Half of each wheel on a pedestal grinder is covered by a guard. This part is the guard's curved wall; 2,000 are needed a year.

- It joins two flat half discs, both 512 mm across: a 15 mm plate on the motor's side, which is bolted on, and a 6 mm plate outside. Over their outer faces they measure 136 mm. All three become one unit.
- Inside turns a wheel 480 mm across and 80 mm wide, at 1,450 rpm. It weighs 30 kg.
- If the wheel bursts, half of it may fly against this wall. Its centre of mass then moves at about 15.5 m/s.
- Hands touch the edges when a wheel is changed.

The wall has to stretch rather than crack when it is hit, so it is soft S235 sheet. A laser cuts a straight strip 136 mm wide, which is rolled to a half circle and welded to both discs. Its inside is 512 mm across, which leaves 16 mm round the wheel.

Half a wheel brings 15 × 15.5² / 2 = 1.8 kJ. With 6 mm sheet the section is 816 mm², which yields at 192 kN. Over the arc's 814 mm, a stretch of about 1.2% takes up that energy, and S235 can stretch far more. That assumes the whole arc shares the blow, so a burst test must confirm it.

The long edges are broken 0.3 mm for the hands. So are the four 6 mm edges across the sheet, at the strip's corners: hands meet them too, and could be cut if they were left sharp.

The part in build123d (millimetres):

```python
"""Guard rim. z runs outward along the spindle from the middle of the grinder's motor; the outer face of the 15 mm plate is at 330."""

from build123d import *

EDGE = 0.3


def panel(u0, u1, v0, v1, corner=0):
    """A rectangle, with corners of that radius."""
    with BuildSketch() as sketch:
        with Locations(((u0 + u1) / 2, (v0 + v1) / 2)):
            RectangleRounded(u1 - u0, v1 - v0, corner) if corner else Rectangle(u1 - u0, v1 - v0)
    return sketch.face()


def disc(d, *centres):
    with BuildSketch() as sketch:
        with Locations(*(centres or [(0, 0)])):
            Circle(d / 2)
    return sketch.sketch


def pull(sketch, start, end, plane=Plane.XY, mode=Mode.ADD):
    """Extrudes a sketch between two heights over a plane."""
    extrude(plane.offset(start).location * sketch, end - start, dir=plane.z_dir, mode=mode)


GUARD_D = 524
GUARD_FROM = 330
GUARD_TO = 466
GUARD_SHEET = 6
HALF = panel(0, 300, -300, 300)
SIDE = panel(0, 300, GUARD_FROM, GUARD_TO)  # x and z

with BuildPart() as rim:
    pull((disc(GUARD_D) - disc(GUARD_D - 2 * GUARD_SHEET)) & HALF, GUARD_FROM, GUARD_TO)
    chamfer(rim.edges().filter_by(lambda edge: edge.length > 2 * GUARD_SHEET), EDGE)
    # The side view's cut corners break the four short edges across the sheet
    pull(SIDE.chamfer_2d(EDGE, EDGE, SIDE.vertices()), -300, 300, Plane.XZ, Mode.INTERSECT)

result = rim.part
```
